- Ten a year: the roof and two side walls of a box that hangs over a canal with pump, motor and electronics inside.
- It slips from above over a welded tube frame, 347 mm wide, 390 mm deep and 273.5 mm high. Datum: the frame's top.
- Front and rear are closed by other panels.
- M4 threads in the frame's side tubes lie 110 mm each side of the middle, 17.5 and 251 mm below the datum.
- At each lower corner a rope lug stands out of the side. It takes the outer 35 mm of the depth, from 180.5 to 236.5 mm below the datum.
- It has to come off for service with the ropes attached.
- Rain and splashes; no load but a hand.

Rain falls on the roof, so the roof shouldn't have a seam along its side edges. Roof and both sides are one sheet of 1.5 mm stainless 304, cut by laser and folded twice. The inside is 349 mm wide, the outside 352 mm, and the sides are 275 mm high, down to the frame's lower edge. An inside of 347 mm would leave no play over the 347 mm frame, and a welded frame can easily come out 1 mm wider. The hood therefore has 1 mm of play on each side, and its screws draw the sides in.

The hood must lift off past the rope lugs. Each side's lower corners are therefore cut away from just above the lug down to the edge, 38 mm wide and 96 mm high, with 3 mm clear beside and above the lug. A closed hole there would trap the hood.

Behind each lug stands a corner post of the frame, which takes the same outer 35 mm. With nothing behind it, a slit 3 mm wide and 56 mm high would stay open between the post and the hood's edge, and splashes would get into the box. The frame's designer is therefore asked for a strip of cellular rubber on each post, 10 mm square and 60 mm long, glued to its inner flank from the lower tube up and standing 1 mm proud of the frame's side, as far as the hood's play. The hood's edge laps the strip by 7 mm, is pressed onto it by the screws, and still lifts off.

Eight 4.5 mm holes, four a side, take M4 screws. The inside bend radius of 1.5 mm is tight enough to sit over the frame tubes' rounded edges.

The part in CadQuery (millimetres):

```python
"""Hood. Roof and sides of the box, upside down; the lower corners are cut back round the rope lugs.

z = 0 is the roof's outer face, 1.5 mm above the frame's top, and z runs down the sides."""

import cadquery as cq

SIDES = (1, -1)
SHEET = 1.5
CLEAR = {3: 3.4, 4: 4.5, 5: 5.5, 6: 6.6, 8: 9, 10: 11, 12: 13.5}
HEAD_W, HEAD_Y, HEAD_FOOT, HEAD_TOP, HEAD_TUBE, FLOOR_T = 350, 195, 138, 413, 35, 5
FLOOR_TOP = HEAD_FOOT + FLOOR_T
FRAME_TOP = HEAD_TOP - SHEET
HOOD_SCREW_Y = 110
HOOD_PLAY = 1  # on each side of the welded frame, which is 347 wide
LUG_H = 56
LUG_Z = 203


def folded_block(width, height, r):
    """Block that stands on z = 0, with its two lower long edges rounded."""
    return (
        cq.Workplane("XY")
        .box(width, 2 * HEAD_Y, height, centered=(True, True, False))
        .faces("<Z")
        .edges("|Y")
        .fillet(r)
    )


HOOD_SCREW_Z = (FLOOR_TOP + HEAD_TUBE / 2, FRAME_TOP - HEAD_TUBE / 2)

height = HEAD_TOP - HEAD_FOOT
width = HEAD_W + 2 * HOOD_PLAY

# the inside radius of the bends is SHEET
hood = folded_block(width, height, 2 * SHEET).cut(
    folded_block(width - 2 * SHEET, height, SHEET).translate((0, 0, SHEET))
)

lug_y = HEAD_Y - HEAD_TUBE - 3
lug_z = HEAD_TOP - LUG_Z - LUG_H / 2 - 3
corners = (
    cq.Workplane("YZ")
    .pushPoints([(s * (lug_y + HEAD_W) / 2, (lug_z + HEAD_W) / 2) for s in SIDES])
    .rect(HEAD_W - lug_y, HEAD_W - lug_z)
    .extrude(HEAD_W, both=True)
    .edges("|X")
    .fillet(2)
)

screws = (
    cq.Workplane("YZ")
    .pushPoints([(s * HOOD_SCREW_Y, HEAD_TOP - z) for s in SIDES for z in HOOD_SCREW_Z])
    .circle(CLEAR[4] / 2)
    .extrude(HEAD_W, both=True)
)

result = hood.cut(corners).cut(screws)
```
